In each finger of a powered hand, braided cords pull the middle joint shut. Just before that joint they bend round a small guide, which is this part. It should turn with the cords rather than let them rub.

Take its axis as datum. It runs on a coiled spring pin of 1 mm, which can spring open to 1.15 mm between its seats. The slot it stands in is 5.8 mm wide, and its end wall is 1.7 mm from the axis, with corners rounded to 0.85 mm. Four cord legs, each 0.4 mm thick, pass at 1.5 and 1.9 mm to either side of the middle, with their centres about 1.15 mm from the axis. Between them, on the same side, run the motor's two leads, each 0.6 mm thick and 0.45 mm from the middle, with their centres 1.28 mm from the axis. The motor itself lies just behind, 1.65 mm from the axis. The cords must not slip into the gaps at the ends.

The cords pull with up to 260 N together and bend by up to about 25°, which presses at most 260 x 2 sin 12.5° = 113 N on the part. Sweat can reach it. Yearly need: 600.

Sweat calls for stainless steel, and a piece this small and round is turned complete from 303 bar.

The bore is 1.2 mm, so the part still turns when the pin has sprung open to 1.15 mm. The cord line sets the body at 1.85 mm, which leaves a wall of 0.33 mm. The motor's leads clear the body by only 1.28 - 0.3 - 0.925 = 0.055 mm, so it must not grow, and they should be laid close against the motor.

At 5.4 mm long it leaves a gap of 0.2 mm at each side of the slot, and can shift 0.1 mm either way before a flange's rim meets a rounded corner. A braided cord under load could flatten into such a gap, so a flange 2.5 mm across and 0.4 mm thick closes each end. Between the flanges 4.6 mm is free. The outer cords reach 2.1 mm from the middle and the flanges start at 2.3 mm.

CAD program (CadQuery, mm):

```python
"""Roller. Its flanges keep the tendon out of the gaps at its ends."""

import cadquery as cq

ROLLER_D = 1.85
ROLLER_LENGTH = 5.4
ROLLER_FLANGE_D = 2.5
ROLLER_FLANGE_T = 0.4
ROLLER_BORE = 1.2  # it turns on an ISO 8750 coiled pin, which springs open between its seats

result = (
    cq.Workplane("XY")
    .workplane(offset=-ROLLER_LENGTH / 2)
    .circle(ROLLER_FLANGE_D / 2)
    .extrude(ROLLER_FLANGE_T)
    .faces(">Z")
    .workplane()
    .circle(ROLLER_D / 2)
    .extrude(ROLLER_LENGTH - 2 * ROLLER_FLANGE_T)
    .faces(">Z")
    .workplane()
    .circle(ROLLER_FLANGE_D / 2)
    .extrude(ROLLER_FLANGE_T)
    .faces(">Z")
    .workplane()
    .hole(ROLLER_BORE)
)
```
